A long hollow link carries the wrist of a press-brake robot. Its axis is z, with z = 0 at the elbow.

- Root: face at z = 212, mating bore Ø216 × 7, 20 M10 on Ø274 from 0°, Ø8 dowel there at 99°.
- Far end: face at z = 1072, outline round circles R112 at (0, 0) and R50 at (±52, 158). Ten M8 on Ø206 at 270° ±12, 36, 54, 72 and 90; ten at (±102, 50), (±98, 100), (±94, 150), (±74, 191), (±25, 198). Ø8 dowels at (±100, 75).
- A motor 130 square, centred at (0, 108), reaches back from the far face to z = 860, inside.
- A cable bundle of Ø50 runs through. Two clips sit on a face at y = 4, screwed at x = -26: M6 at z = 854, M5 at z = 884. A fitter must reach them from the -y side.
- A cover 98 × 180 × 5 shuts the opening on that side, centred at z = 898. It lies on foam, 2.7 thick when fitted, on a face at y = -96, with four M5 at x = ±41, z = 854 and 942.
- Worst load: 6.25 kN across the axis at z = 1960.
- Every kilogram loads the elbow. Oil mist, IP54. 300 a year.

Weight counts most here, so the link is A356, sand cast round one long core and heat-treated to T6 before machining. Iron would weigh about 2.6 times as much.

The tube tapers from Ø246 near the root to Ø169, as the bending moment falls, with a 10 mm wall. Near z = 570 it is Ø192: 6.25 kN × 1.39 m = 8.7 kN·m over a section modulus of 247 cm³ gives 35 MPa in the plain tube.

The motor doesn't fit inside that tube, so a bulge grows out on the +y side. Where it runs out the wall swells inward to 18 mm, because stress gathers at that toe: an estimated 88 MPa, still to be tested.

Opposite the motor, a 66 × 148 window lets a hand reach the clips. They sit on a ledge cast inside, facing the window.

The flanges are 24 and 22 mm thick and faced on both sides, so the screw heads outside the tube bear squarely. A spigot centres the root and a dowel sets its angle; two dowels locate the far end.

The model, in build123d:

```python
"""Forearm."""

import math
from functools import cache
from typing import NamedTuple
from build123d import *

X, Y, Z = Vector(1, 0, 0), Vector(0, 1, 0), Vector(0, 0, 1)
STOCK = 3  # machining allowance on castings
DRAFT = 1.2
LEAD_IN = 1
LINK_PLAY = 0.15
DOWEL = (8, 20)
DRILL_POINT, REAM_SHORT = 0.3, 0.5  # height of a 118 degree point, in diameters; a reamer stops short of it
PITCH = {3: 0.5, 4: 0.7, 5: 0.8, 6: 1, 8: 1.25, 10: 1.5, 12: 1.75, 16: 2}
TAP_DRILL = {3: 2.5, 4: 3.3, 5: 4.2, 6: 5, 8: 6.8, 10: 8.5, 12: 10.2, 16: 14}
CLEARANCE = {3: 3.4, 4: 4.5, 5: 5.5, 6: 6.6, 8: 9, 10: 11, 12: 13.5, 16: 17.5}
HEAD = {3: 5.5, 4: 7, 5: 8.5, 6: 10, 8: 13, 10: 16, 12: 18, 16: 24}  # ISO 4762
HEX_KEY = {3: 2.5, 4: 3, 5: 4, 6: 5, 8: 6, 10: 8, 12: 10, 16: 14}
COUNTERBORE = {5: 10, 6: 11, 8: 15, 10: 18, 12: 20, 16: 26}
SUNK_HEAD, SUNK_KEY = 2.24, {5: 3, 8: 5}  # ISO 10642; the head in diameters
FOAM = (4, 2.7)


def facing(at, up):
    """The plane through a point, with its normal along up."""
    up = Vector(up)
    return Plane(origin=at, x_dir=Y if abs(up.X) > 0.5 else X - up * up.X, z_dir=up)


def evenly(count, first=0):
    return tuple(first + 360 * k / count for k in range(count))


def polar(r, angle):
    return r * math.cos(math.radians(angle)), r * math.sin(math.radians(angle))


def spots(on, points):
    return tuple(on.from_local_coords((u, v, 0)) for u, v in points)


def ring(on, circle, angles):
    return spots(on, [polar(circle / 2, a) for a in angles])


def corners(u, v):
    return [(u, v), (-u, v), (-u, -v), (u, -v)]


def oblong(length, width, r, at=(0, 0)):
    """A rounded rectangle, as the circles (u, v, r) that its outline runs round."""
    return tuple((at[0] + u, at[1] + v, r) for u, v in corners(length / 2 - r, width / 2 - r))


def inset(circles, by):
    return tuple((u, v, r - by) for u, v, r in circles)


def flipped(circles):
    return tuple((u, -v, r) for u, v, r in reversed(circles))


class Holes(NamedTuple):
    """Like holes, drilled from their points along way; thread is the tapped length."""
    points: tuple
    way: Vector
    d: float
    depth: float
    size: int = 0
    thread: float = 0
    reamed: bool = False
    countersink: float = 0


def tapped(points, way, size, thread):
    return Holes(tuple(map(Vector, points)), way, TAP_DRILL[size], thread + 3 * PITCH[size], size, thread)


def doweled(points, way, dowel=DOWEL):
    return Holes(tuple(points), way, dowel[0], dowel[1] / 2 + 2, reamed=True)


class Seat(NamedTuple):
    """A machined step: all above the plane, up to height, between the two outlines (diameters or circles)."""
    name: str
    on: Plane
    outer: float | tuple
    height: float
    inner: float | tuple = 0
    fit: str = ""  # "bore" and "spigot" are finished and get a lead-in; "behind" is cut from the other side


class Screws(NamedTuple):
    """A set of socket screws: their heads bear at the points, and they clamp grip. All go in with thread locker."""
    size: int
    length: float
    grip: float
    points: tuple
    way: Vector
    sunk: bool = False

    def moved(self, place):
        turn = Location((0, 0, 0), place.orientation)
        return self._replace(points=tuple((place * Pos(p)).position for p in self.points), way=(turn * Pos(self.way)).position)

    def through(self, above=0):
        return Holes(tuple(p - self.way * above for p in self.points), self.way, CLEARANCE[self.size], above + self.grip + 1, countersink=self.sunk * SUNK_HEAD * self.size)

    def tapped(self, beyond=0):
        thread = math.ceil(self.length - self.grip + 1.5 * PITCH[self.size]) + beyond
        return tapped([p + self.way * self.grip for p in self.points], self.way, self.size, thread)

    def counterbores(self, depth):
        return [Seat(f"counterbore for M{self.size}", facing(p, -self.way), COUNTERBORE[self.size], depth) for p in self.points]

    def copies(self, link=Location()):
        return [link * facing(p, -self.way).location * make_screw(self.size, self.length, self.sunk) for p in self.points]


ROOT_FACE, ROOT_R, ROOT_FLANGE, ROOT_SPIGOT = 212, 150, 24, (216, 5)
TUBE_LINE = ((123, 236), (113.5, 370), (105, 460), (96, 570), (89.5, 650), (85.5, 730), (84.5, 800), (87, 890), (89, 980), (89, 1052))  # r, z
FOREARM_WALL, FOREARM_END, END_FLANGE = 10, 1072, 22
WAIST_WALL, WAIST = 18, (650, 730)  # the wall swells inward at these heights of the tube's line, where the bulge runs out
END_PLAN = ((0, 0, 112), (52, 158, 50), (-52, 158, 50))
BULGE_WIDTH, BULGE_R, BULGE_LINE = 166, 30, ((0, 640), (70, 702), (186, 828), (186, 1052), (0, 1052))  # y, z
HATCH = facing((0, -96, 898), -Y)
HATCH_SIZE, HATCH_WINDOW, HATCH_COVER = (98, 180), (66, 148), 5
HATCH_BLEND, TYPE_PAD = 6, (52, 32, 1010, 252)  # a low pad under the end flange: width, height, z and angle
LOGO_PAD, FOREARM_BOSSES = (58, 384, 598), ((457, 127), (826, 107))  # width, from, to; z and top of each boss
CLIP_LEDGE, CLIP_HEIGHTS, CLIP_SCREWS_X = (-17, 4, 18), (854, 884), -26  # inside, facing the hatch: its edge, its face and its thickness; for the two clips
SLEEVE = 50
INNER_BUNDLE = 32
WRIST_SLEEVE = 28
SADDLE = {SLEEVE: (76, 32, 6), INNER_BUNDLE: (52, 18, 5), WRIST_SLEEVE: (48, 18, 4)}  # between screws, width, screw
SADDLE_SHEET = 2


def plate_screws(size, length, on, grip, points):
    return Screws(size, length, grip, spots(on.offset(grip), points), -on.z_dir)


GUIDE_AT, INNER_CLIP_AT = (Plane(origin=(CLIP_SCREWS_X + way * SADDLE[size][0] / 2, CLIP_LEDGE[1], z), x_dir=X * way, z_dir=-Y).location
                           for size, way, z in zip((SLEEVE, INNER_BUNDLE), (1, -1), CLIP_HEIGHTS))  # a wide clip that only guides the bundle, and a narrow one that holds a plug connection in the leads
ROOT_SCREWS = Screws(10, 40, ROOT_FLANGE, ring(Plane.XY.offset(ROOT_FACE + ROOT_FLANGE), 274, evenly(20)), -Z)
ROOT_DOWEL = ring(Plane.XY.offset(ROOT_FACE), 274, [99])
HATCH_SCREWS = plate_screws(5, 16, HATCH, FOAM[1] + HATCH_COVER, corners(41, 44))._replace(sunk=True)
END_POINTS = [polar(103, 270 + side * a) for a in (12, 36, 54, 72, 90) for side in (1, -1)] + [(side * x, y) for x, y in ((102, 50), (98, 100), (94, 150), (74, 191), (25, 198)) for side in (1, -1)]
END_SCREWS = Screws(8, 35, END_FLANGE, spots(Plane.XY.offset(FOREARM_END - END_FLANGE), END_POINTS), Z)
END_DOWELS = spots(Plane.XY.offset(FOREARM_END), [(100, 75), (-100, 75)])
CLIP_SCREW, INNER_CLIP_SCREW = (plate_screws(SADDLE[sleeve][2], length, Plane.XY, SADDLE_SHEET, [(-SADDLE[sleeve][0] / 2, 0)]) for sleeve, length in ((SLEEVE, 8), (INNER_BUNDLE, 12)))
GUIDE_SCREW = CLIP_SCREW._replace(length=INNER_CLIP_SCREW.length).moved(GUIDE_AT)


def tangents(circles):
    """The outward normal's angle along each straight of an outline that runs anticlockwise round circles; a negative radius is a hollow bend."""
    return [math.degrees(math.atan2(v1 - v0, u1 - u0) - math.acos((r0 - r1) / math.hypot(u1 - u0, v1 - v0)))
            for (u0, v0, r0), (u1, v1, r1) in zip(circles, (*circles[1:], circles[0]))]


def bends(circles):
    """Start, middle and end of the outline's arc on each circle."""
    normals, arcs = tangents(circles), []
    for k, (u, v, r) in enumerate(circles):
        sweep = (normals[k] - normals[k - 1]) % 360 - 360 * (r < 0)
        arcs.append([Vector(u, v) + Vector(polar(r, normals[k - 1] + sweep * share)) for share in (0, 0.5, 1)])
    return arcs


def outline(shape):
    """A sketch: a circle of that diameter, or the outline round circles."""
    with BuildSketch() as sketch:
        if isinstance(shape, tuple):
            arcs = bends(shape)
            with BuildLine():
                for before, arc in zip((arcs[-1], *arcs), arcs):
                    Line(before[2], arc[0])
                    ThreePointArc(*arc)
            make_face()
        else:
            Circle(shape / 2)
    return sketch.sketch


def polygon(points):
    """A sketch through points (u, v), rounded where a third number gives a radius."""
    with BuildSketch() as sketch:
        Polygon(*[p[:2] for p in points], align=None)
        for u, v, r in (p for p in points if len(p) > 2):
            fillet(sketch.vertices().sort_by_distance((u, v, 0))[0], r)
    return sketch.sketch


def spin(profile, on=Plane.XY, mode=Mode.ADD):
    """Revolves a half section (r, height) about the plane's normal."""
    revolve(on.location * Plane.XZ.location * polygon(profile), Axis(on.origin, on.z_dir), mode=mode)


def band(inner, outer, low, high):
    """The half section of a ring."""
    return [(inner / 2, low), (outer / 2, low), (outer / 2, high), (inner / 2, high)]


def prism(sketch, on, amount, taper=0, mode=Mode.ADD):
    extrude(on.location * sketch, abs(amount), dir=on.z_dir * math.copysign(1, amount), mode=mode) if not taper else drafted(sketch, on, amount, taper, mode)


def drafted(sketch, on, amount, taper, mode):
    face = (on.location * sketch).face()
    extrude(face if face.normal_at().dot(on.z_dir) * amount > 0 else -face, abs(amount), taper=taper, mode=mode)


def side(y):
    """The plane for side views (x, z); it faces -y."""
    return Plane.XZ.offset(-y)


def drill(*sets):
    """Drills, taps and reams the sets of holes."""
    tools = []
    for holes in sets:
        r, thread = holes.d / 2, min(holes.thread, holes.depth)
        mouth = [(0, 1), (holes.size / 2, 1), (holes.size / 2, -thread), (r, -thread)] if thread else [(0, 1), (r, 1)]
        if holes.countersink:
            mouth[1:2] = [(holes.countersink / 2 + 1, 1), (mouth[1][0], mouth[1][0] - holes.countersink / 2)]
        with BuildPart() as bit:
            floor = -holes.depth - REAM_SHORT * holes.reamed
            spin([*mouth, (r, floor), (0, floor - DRILL_POINT * holes.d)])
        tools += [facing(p, -holes.way).location * bit.part for p in holes.points]
    add(tools, mode=Mode.SUBTRACT)


def machine(seats):
    """Cuts the steps, with a lead-in on each bore and spigot."""
    tools = []
    for seat in seats:
        with BuildPart() as cut:
            r, inner, top = seat.outer, seat.inner, seat.height
            if seat.fit == "bore":
                spin([(0, 0), (r / 2, 0), (r / 2, top - LEAD_IN), (r / 2 + LEAD_IN + 0.1, top + 0.1), (0, top + 0.1)])
            elif seat.fit == "spigot":
                spin([(inner / 2, 0), (r / 2, 0), (r / 2, top + 0.1), (inner / 2 - LEAD_IN - 0.1, top + 0.1), (inner / 2, top - LEAD_IN)])
            else:
                prism(outline(r), Plane.XY, top)
                if inner:
                    prism(outline(inner), Plane.XY, top, mode=Mode.SUBTRACT)
        tools.append(seat.on.location * cut.part)
    add(tools, mode=Mode.SUBTRACT)


FOREARM_SEATS = [
    Seat("end of the spigot", facing((0, 0, ROOT_FACE - ROOT_SPIGOT[1]), -Z), ROOT_SPIGOT[0] + 12, STOCK + 1),
    Seat("root face and spigot", facing((0, 0, ROOT_FACE), -Z), 2 * ROOT_R + 4, ROOT_SPIGOT[1], ROOT_SPIGOT[0] - LINK_PLAY, "spigot"),
    Seat("back of the root flange", facing((0, 0, ROOT_FACE + ROOT_FLANGE), Z), 2 * ROOT_R + 4, 6, 2 * ROOT_R - 46, "behind"),
    Seat("face for the roll housing", facing((0, 0, FOREARM_END), Z), inset(END_PLAN, -2), STOCK + 1),
    Seat("back of the end flange", facing((0, 0, FOREARM_END - END_FLANGE), -Z), flipped(inset(END_PLAN, -2)), 6, flipped(inset(END_PLAN, 19)), "behind"),
]
FOREARM_HOLES = [Holes(tuple(p - Z * ROOT_FLANGE for p in ROOT_SCREWS.points), Z, CLEARANCE[ROOT_SCREWS.size], ROOT_FLANGE + 1),
                 Holes(tuple(p + Z * END_FLANGE for p in END_SCREWS.points), -Z, CLEARANCE[END_SCREWS.size], END_FLANGE + 1),
                 doweled(END_DOWELS, -Z), doweled(ROOT_DOWEL, Z), HATCH_SCREWS.tapped(), GUIDE_SCREW.tapped(), INNER_CLIP_SCREW.moved(INNER_CLIP_AT).tapped(),
                 tapped([(top, 0, z) for z, top in FOREARM_BOSSES], -X, 8, 14)]


def forearm_tube(wall, low, high):
    line = [(r - (WAIST_WALL if wall and z in WAIST else wall), z) for r, z in TUBE_LINE]
    with BuildSketch(Plane.XZ) as section:
        with BuildLine():
            Spline(*line)
            Polyline(line[-1], (line[-1][0], high), (0, high), (0, low), (line[0][0] - wall * 0.8, low), line[0])
        make_face()
    revolve(section.sketch, Axis.Z)


def forearm_bulge(wall, high):
    """The swelling round the roll motor."""
    start, toe, knee, corner, _ = BULGE_LINE
    with BuildPart() as bulge:
        waist = WAIST_WALL if wall else 0
        line = [(start[0], start[1] + 2 * waist), (toe[0] - waist, toe[1] + waist / 2), (knee[0] - wall, knee[1] + wall / 2, 46 - wall), (corner[0] - wall, high), (0, high)]
        half, lean = BULGE_WIDTH / 2 - wall, 0 if wall else 200 * math.tan(math.radians(DRAFT))
        prism(polygon(line), Plane.YZ.offset(-BULGE_WIDTH), 2 * BULGE_WIDTH)
        prism(polygon([(-half, 0), (half, 0), (half - lean, 200), (lean - half, 200)]), Plane.XY, high + 1, mode=Mode.INTERSECT)
        fillet([e for e in bulge.edges() if abs(e.center().X) > 1 and toe[1] + wall < e.center().Z < high - 1 and e.center().Y > 1], BULGE_R - wall)
        prism(polygon([(waist - 40, start[1]), (40 - waist, start[1]), (BULGE_WIDTH / 2 + 8 - waist, knee[1] - 60), (BULGE_WIDTH / 2 + 8, high + 9), (-BULGE_WIDTH / 2 - 8, high + 9), (waist - BULGE_WIDTH / 2 - 8, knee[1] - 60)]),
              side(-1), -200, DRAFT, Mode.INTERSECT)
    add(bulge.part)


@cache
def forearm_body():
    root, end, back = ROOT_FACE - STOCK, FOREARM_END + STOCK, FOREARM_END - END_FLANGE - 2
    with BuildPart() as part:
        forearm_tube(0, ROOT_FACE, FOREARM_END)
        prism(outline(oblong(HATCH_SIZE[0] + 6, HATCH_SIZE[1] + 6, HATCH_SIZE[0] / 2 + 2)), HATCH.offset(-50), 50, 3)
        fillet([e for e in part.edges(Select.LAST) if e.geom_type == GeomType.BSPLINE and HATCH.origin.Y + 1 < e.center().Y < -50], HATCH_BLEND)
        spigot, top = ROOT_SPIGOT[0] / 2 + STOCK, ROOT_FACE + ROOT_FLANGE + 2
        spin([(0, root - ROOT_SPIGOT[1]), (spigot, root - ROOT_SPIGOT[1]), (spigot, root), (ROOT_R, root), (ROOT_R, top), (ROOT_R - 25, top, 3), (ROOT_R - 30, top + 14), (0, top + 14)])
        forearm_bulge(0, FOREARM_END)
        prism(outline(END_PLAN), Plane.XY.offset(back), end - back)
        width, height, z, angle = TYPE_PAD
        prism(outline(oblong(width + 8, height + 8, 8)), facing((*polar(80, angle), z), polar(1, angle)), 10.5, 24)
        width, low, high = LOGO_PAD
        rise = math.degrees(math.atan2(TUBE_LINE[1][0] - TUBE_LINE[3][0], TUBE_LINE[3][1] - TUBE_LINE[1][1]))
        prism(outline(oblong(width + 8, high - low + 8, 10)), facing((0, -90, (low + high) / 2), (0, -1, math.tan(math.radians(rise)))), 13.5, 16)
        for z, top in FOREARM_BOSSES:
            prism(outline(34), facing((top - 30, 0, z), X), 30, 10)
    return part.part


@cache
def forearm_room():
    """The cable way, the roll motor's room and the hatch."""
    with BuildPart() as part:
        forearm_tube(FOREARM_WALL, ROOT_FACE + 10, FOREARM_END + STOCK + 1)
        spin(band(0, ROOT_SPIGOT[0] - 18, ROOT_FACE - ROOT_SPIGOT[1] - STOCK - 1, ROOT_FACE + 12))
        forearm_bulge(FOREARM_WALL, FOREARM_END + STOCK + 1)
        prism(outline(oblong(*HATCH_WINDOW, HATCH_WINDOW[0] / 2 - 1)), HATCH.offset(STOCK + 1), -50)
        (edge, face, thickness), (low, high) = CLIP_LEDGE, CLIP_HEIGHTS
        prism(outline(oblong(80, high - low + 28, 6, (edge - 40, (low + high) / 2))), side(face + thickness), thickness, mode=Mode.SUBTRACT)
    return part.part


@cache
def make_screw(size, length, sunk):
    """ISO 4762, or ISO 10642 if it is sunk."""
    r, rim, tip = size / 2, (SUNK_HEAD * size if sunk else HEAD[size]) / 2, min(0.6, 0.12 * size)
    head = [(r, r - rim), (rim, 0), (0, 0)] if sunk else [(r, 0), (rim, 0), (rim, 0.9 * size), (rim - 0.09 * size, size), (0, size)]
    with BuildPart() as part:
        spin([(0, -length), (r - tip, -length), (r, tip - length), *head])
        with BuildSketch(Plane.XY.offset(head[-1][1])):
            RegularPolygon((SUNK_KEY if sunk else HEX_KEY)[size] / 2, 6, major_radius=False)
        extrude(amount=-(0.38 if sunk else 0.55) * size, mode=Mode.SUBTRACT)
    return part.part


body = forearm_body()
rooms = [forearm_room()]
seats = FOREARM_SEATS
holes = FOREARM_HOLES

with BuildPart() as part:
    add(body)
    for room in rooms:
        add(room, mode=Mode.SUBTRACT)
    machine(seats)
    drill(*holes)

result = part.part
```
